- An arm that carries one of the display's two posts outside the edge of a round robot base.
- Datum: an M3 hole (3.2) in the base, on its top face, 70 mm from the centre. The base is 3 mm thick with a radius of 75.
- The post stands 15 mm from the hole, on a line 20.4 degrees off the radius: to one side for the left arm, to the other for the right. One part must serve both.
- Post: hexagon, 5 mm across flats, M3 thread in its foot. Screw heads are 5.6 across and 2.4 high.
- Load: 25 N down, acting 15.5 mm from the post, back towards the hole.
- The display mustn't swing when pushed sideways.
- The floor is 18.5 mm below the datum.
- Quantity: 12,000 a year.

One screw in one hole would let the arm pivot. Beyond the base I let a skirt hang 5 mm down, and its heel, 6.8 mm from the hole, lies against the round edge. On a slanting line one corner touches. The arm is symmetrical, so turned the other way it serves the other side, and the pair blocks a swing both ways.

It is moulded in rigid PVC, for stiffness. The section is a channel 9 mm wide with a 2 mm floor and 1.5 mm walls, 6 mm high over the base. Just before the skirt it carries 25 N × 7.3 mm = 183 N·mm on about 23 mm³, or 8 MPa. Towards the post the top slopes down, since the skirt adds depth there.

The post stands in a hexagon seat 5.2 mm across flats, so it can't turn while its screw is tightened. The skirt is hollow and takes the screw head from below.

The part in CadQuery (millimetres):

```python
"""Joiner. A channel with a hexagon seat for the post. Beyond the deck a skirt deepens it, and its heel lies against the rim, so that the display can't swing."""

import math
import cadquery as cq

KIT_HOLE = 3.2  # passes M3
POST_AF = 5
DRAFT, FINE_DRAFT = 1, 0.6
DECK_D = 150
RIM_HOLE_R, RIM_HOLE_ANGLES = 70, (17, 26, 43, 51.5, 60, 69)
RIM_SCREW_ANGLE = RIM_HOLE_ANGLES[4]
RIM_SCREW = (RIM_HOLE_R * math.cos(math.radians(RIM_SCREW_ANGLE)), RIM_HOLE_R * math.sin(math.radians(RIM_SCREW_ANGLE)))
JOINER_PITCH, JOINER_W, JOINER_T = 15, 9, 2
JOINER_RIM, JOINER_H, JOINER_SKIRT = 1.5, (6, 3.5), 5  # height over the deck and at the tip, beyond the post
LCD_HOLES = (75, 31)
LCD_POST = (LCD_HOLES[0] / 2, RIM_SCREW[1] + math.sqrt(JOINER_PITCH**2 - (LCD_HOLES[0] / 2 - RIM_SCREW[0]) ** 2))
JOINER_TURN = math.degrees(math.atan2(LCD_POST[0] - RIM_SCREW[0], LCD_POST[1] - RIM_SCREW[1]))
JOINER_SKEW = math.radians(90 - RIM_SCREW_ANGLE - JOINER_TURN)  # from the deck's radius
JOINER_HEEL = math.sqrt((DECK_D / 2) ** 2 - (RIM_HOLE_R * math.sin(JOINER_SKEW) - JOINER_W / 2) ** 2) - RIM_HOLE_R * math.cos(JOINER_SKEW) + 0.1  # where the skirt meets the rim

(high, low), r, inner = JOINER_H, JOINER_W / 2, JOINER_W - 2 * JOINER_RIM
end = JOINER_PITCH + r


def slot(x0, x1, w, z):
    return cq.Workplane("XY", origin=((x0 + x1) / 2, 0, z)).slot2D(x1 - x0 + w, w)


ramp = (
    cq.Workplane("XZ")
    .polyline([(JOINER_HEEL + 1, high), (end, low), (end, high)])
    .close()
    .extrude(JOINER_W, both=True)
)
skirt = (
    cq.Workplane("XY")
    .moveTo(JOINER_HEEL, -r)
    .lineTo(JOINER_PITCH, -r)
    .threePointArc((end, 0), (JOINER_PITCH, r))
    .lineTo(JOINER_HEEL, r)
    .close()
    .extrude(-JOINER_SKIRT, taper=FINE_DRAFT)
)
seat_af = POST_AF + 0.2
seat_top_af = seat_af + 2 * high * math.tan(math.radians(2 * DRAFT))
across_corners = 1 / math.cos(math.radians(30))
seat = (
    cq.Workplane("XY", origin=(JOINER_PITCH, 0, JOINER_T))
    .polygon(6, seat_af * across_corners)
    .workplane(offset=high)
    .polygon(6, seat_top_af * across_corners)
    .loft(ruled=True)
)
holes = cq.Workplane("XY").pushPoints([(0, 0), (JOINER_PITCH, 0)]).circle(KIT_HOLE / 2).extrude(JOINER_T)

result = (
    slot(0, JOINER_PITCH, JOINER_W, 0)
    .extrude(high, taper=FINE_DRAFT)
    .cut(ramp)
    .union(skirt)
    .cut(slot(JOINER_HEEL + JOINER_RIM + inner / 2, JOINER_PITCH, inner, 0).extrude(-JOINER_SKIRT, taper=-FINE_DRAFT))
    .cut(slot(0, JOINER_PITCH / 2, inner, JOINER_T).extrude(high, taper=-FINE_DRAFT))
    .cut(seat)
    .cut(holes)
)
```
